Each end of an open toothed belt is fastened under a carriage; 600 fastenings a year. The belt is 30 mm wide, polyurethane with steel cords, with round teeth 3.2 mm high at 8 mm pitch pointing down. Its pull reaches 3,800 N and varies with every stroke.

Above the belt lies an aluminium plate, already designed, which presses on the belt's back. A recess along its underside, 31 mm wide and 2.04 mm deep, takes the 2.24 mm of belt above the roots of the teeth; on both sides of the recess the plate reaches down to the level of the roots. The plate has four M5 threads on a pattern of 48 mm along the belt by 42 mm across, centred on it. Your part closes the joint from below and takes the pull from the teeth.

The whole joint runs in a channel 58 mm wide. Keep within 20 mm below the roots of the belt's teeth. Along the belt there is room for 68 mm, as the other end's fastening follows.

The teeth should carry the pull, not friction, so the clamp is a plate with the belt's own tooth form. Eight grooves fit in 64 mm. Each tooth then takes 3,800 / 8 = 475 N, or 475 / (30 × 3.17) = 5 MPa on its flank.

The plate is milled from 6061-T6 flat bar, 56 mm wide, which leaves 1 mm a side in the channel. It is 8 mm thick: the grooves are 3.6 mm deep and leave 4.4 mm beneath. They are closed at both ends, about 10 mm short of the plate's edges, so a solid rim joins the ribs and holds the screws.

The groove floors are rounded at R2.5 and the mouths at R1, so that no edge cuts into a tooth as the load changes. Four countersunk M5 screws from below keep the underside flat.

CAD program (CadQuery, mm):

```python
"""Belt clamp. Its toothed face lies at z = 0."""

import cadquery as cq

CLEAR = {5: 5.5, 6: 6.6, 8: 9}
SINK = {5: 11.4, 6: 13.6}
PITCH = 8
BELT_W = 30
GROOVE_DEEP = 3.6
CLAMP_TEETH, CLAMP_W, CLAMP_T, CLAMP_SCREWS = 8, 56, 8, (48, 42)
CLAMP_GROOVE, CLAMP_ROOT, CLAMP_TIP = 5.3, 2.5, 1  # the belt's tooth form: width, and the radii at floor and mouth
CLAMP_L, CLAMP_RUN = CLAMP_TEETH * PITCH, BELT_W + 0.5

groove = (
    cq.Workplane("XY")
    .slot2D(CLAMP_RUN + CLAMP_GROOVE, CLAMP_GROOVE, 90)
    .extrude(-GROOVE_DEEP)
    .faces("<Z")
    .edges()
    .fillet(CLAMP_ROOT)
)
grooves = (
    cq.Workplane("XY")
    .rarray(PITCH, 1, CLAMP_TEETH, 1)
    .eachpoint(lambda loc: groove.val().moved(loc))
)

# the box selector takes the groove mouths and leaves the outer rim sharp
mouths = cq.selectors.BoxSelector(
    (-CLAMP_L / 2 + 0.1, -CLAMP_W / 2 + 0.1, -0.1),
    (CLAMP_L / 2 - 0.1, CLAMP_W / 2 - 0.1, 0.1),
)
clamp = (
    cq.Workplane("XY", origin=(0, 0, -CLAMP_T))
    .box(CLAMP_L, CLAMP_W, CLAMP_T, centered=(True, True, False))
    .cut(grooves)
    .faces(">Z")
    .edges(mouths)
    .fillet(CLAMP_TIP)
    .faces("<Z")
    .workplane(origin=(0, 0, -CLAMP_T))
    .rarray(*CLAMP_SCREWS, 2, 2)
    .cskHole(CLEAR[5], SINK[5], 90)
)

result = clamp
```
